This arm carries the weight at one wheel of a 100 kg outdoor camera dolly, and 48 are needed a year for left and right corners. Its pivot is the x axis, an 8 mm pin between plates whose inner faces stand at x ±38, with two flanged bushes (10 outside, 10 long, flange 15 × 1). At y 135 it holds a spherical bearing with a ring 19 across and 9 wide; the wheel pushes that ring up with as much as 750 N, and the upright's flat underside lies 9 above the ball's centre. A damper eye is screwed on at y 90 by an M8 screw along x, against a face at x −22 on some corners and +22 on the others. The arm swings from 6.5° down to 10.5° up, in rain and grit.

The wheel's load stresses the arm most at the outer end of the leg on the damper's side. The damper pushes down with 1125 N, 28 mm off the arm's middle, so the bush of that leg takes about 665 N. At 67 mm, on a leg 15 wide and 16 high, this gives about 70 MPa if the leg bears it alone. Just inside the bearing the neck is 22 wide and 10.5 high, and 750 N at 25 mm gives about 46 MPa. Milled 7075-T6 leaves ample margin for kerb strikes.

The bearing sits in an eye of the arm itself, so no threaded shank is bent. It is pressed in from below against a 1.5 mm lip, which takes the upward push. The eye is 27 across and its top is 6 above the ball's centre. That leaves 3 mm under the upright when level, and still over 0.5 mm at full bump.

The body is 16 thick, enough for M8 threads in its edges. Both edges are tapped 18 deep at y 90, so one part serves left and right. A window between the two legs takes out metal. The legs end at x ±36.9, which leaves 0.1 beside each bush flange.

CAD program (build123d, mm):

```python
"""Lower wishbone."""

from functools import cache
from build123d import *

LEAD_IN = 0.5  # chamfer on seats, bores and shaft ends
PRESS = 0.02  # a seat is this much under its bearing, ISO 286 N7
X, Y, Z = Vector(1, 0, 0), Vector(0, 1, 0), Vector(0, 0, 1)
SIDES = (1, -1)
CUT = Mode.SUBTRACT
PIVOT_Y = 60
KINGPIN_Y = 195
ARM_L = KINGPIN_Y - PIVOT_Y
ARM_T, ARM_HALF, ARM_END = 16, 36.9, 110
LOWER_HALF = [(ARM_HALF, -8, 2), (ARM_HALF, 16, 8), (22, 72, 12), (22, 100, 3), (11, ARM_END)]
LOWER_WINDOW = [(-22, 14), (22, 14), (7, 72), (-7, 72)]
LOWER_JOINT, LOWER_EYE = (19, 9), (27, 22, 1.5, 17)  # GE8: outside, width. The eye round it: outside, neck, and the lip that takes the wheel's load, with its bore
BUSH = (8, 10, 10, 15, 1)  # bore, outside, length, flange, flange thickness
DAMPER_X = -28
DAMPER_FOOT_Y = 150
DAMPER_SLEEVE = (8.2, 12, 12)


def at(point, z=Z, x=None):
    """A place with its z axis along z."""
    z = Vector(z).normalized()
    x = Vector(x) if x is not None else Y if abs(z.X) > 0.99 else X
    return Location(Plane(point, x - z * x.dot(z), z))


def across_y(half):
    """A whole outline from its half at +x."""
    return [*half, *((-p[0], *p[1:]) for p in reversed(half) if p[0])]


def outline(points, plane=Plane.XY, radius=0):
    """A sketch through corners (x, y) or (x, y, corner radius)."""
    if sum(a[0] * b[1] - a[1] * b[0] for a, b in zip(points, [*points[1:], points[0]])) < 0:
        points = points[::-1]
    with BuildSketch() as sketch:
        Polygon(*(p[:2] for p in points), align=None)
        for p in points:
            if r := p[2] if len(p) > 2 else radius:
                fillet(sketch.vertices().sort_by_distance((*p[:2], 0))[0], r)
    return plane * sketch.sketch


def level(z):
    return Plane.XY.offset(z)


def disc(diameter, z0, z1, *spots, mode=Mode.ADD):
    """Feature: a round boss, or a round recess, from z0 to z1."""
    with Locations(*((*p, (z0 + z1) / 2) for p in spots or [(0, 0)])):
        Cylinder(diameter / 2, abs(z1 - z0), mode=mode)


def block(xs, ys, zs, radius=0, mode=Mode.ADD):
    """Feature: a pad or a pocket with round upright corners."""
    corners = [(xs[0], ys[0]), (xs[1], ys[0]), (xs[1], ys[1]), (xs[0], ys[1])]
    extrude(outline(corners, level(min(zs)), radius), abs(zs[1] - zs[0]), mode=mode)


def holes(diameter, depth, *places, mouth=0):
    """Feature: a hole under each place, with a 90 degree countersink of diameter mouth."""
    with Locations(*places):
        Cylinder(diameter / 2, depth, align=(Align.CENTER, Align.CENTER, Align.MAX), mode=CUT)
        if mouth:
            Cone(diameter / 2, mouth / 2, (mouth - diameter) / 2, align=(Align.CENTER, Align.CENTER, Align.MAX), mode=CUT)


def wishbone_pivot():
    """Feature: the way for the pivot pin along x, with a seat for a bush at each end."""
    ends = [at((s * ARM_HALF, 0, 0), s * X) for s in SIDES]
    holes(8.5, 2 * ARM_HALF, ends[0])
    holes(BUSH[1], BUSH[2] + 2, *ends, mouth=BUSH[1] + 2 * LEAD_IN)


@cache
def make_lower_wishbone():
    """It carries the corner's weight, so its ball sits in an eye of the arm itself, pressed in from below against a lip. It fits left and right."""
    (seat, width), (eye, neck, lip, bore) = LOWER_JOINT, LOWER_EYE
    with BuildPart() as arm:
        extrude(outline(across_y(LOWER_HALF)), ARM_T / 2, both=True)
        extrude(outline(LOWER_WINDOW, radius=6.5), ARM_T / 2, both=True, mode=CUT)
        block((-neck / 2, neck / 2), (ARM_END, ARM_L), (-width / 2, width / 2 + lip))
        disc(eye, -width / 2, width / 2 + lip, (0, ARM_L))
        fillet([e for e in arm.edges().filter_by(Axis.Z) if ARM_END + 1 < e.center().Y < ARM_L - 1], 7)
        disc(bore, -ARM_T / 2, ARM_T / 2, (0, ARM_L), mode=CUT)
        holes(seat - PRESS, width, at((0, ARM_L, -width / 2), -Z), mouth=seat + 2 * LEAD_IN)
        wishbone_pivot()
        holes(8, 18, *(at((s * (DAMPER_X + DAMPER_SLEEVE[2] / 2), DAMPER_FOOT_Y - PIVOT_Y, 0), -s * X) for s in SIDES))
    return arm.part


result = make_lower_wishbone()
```
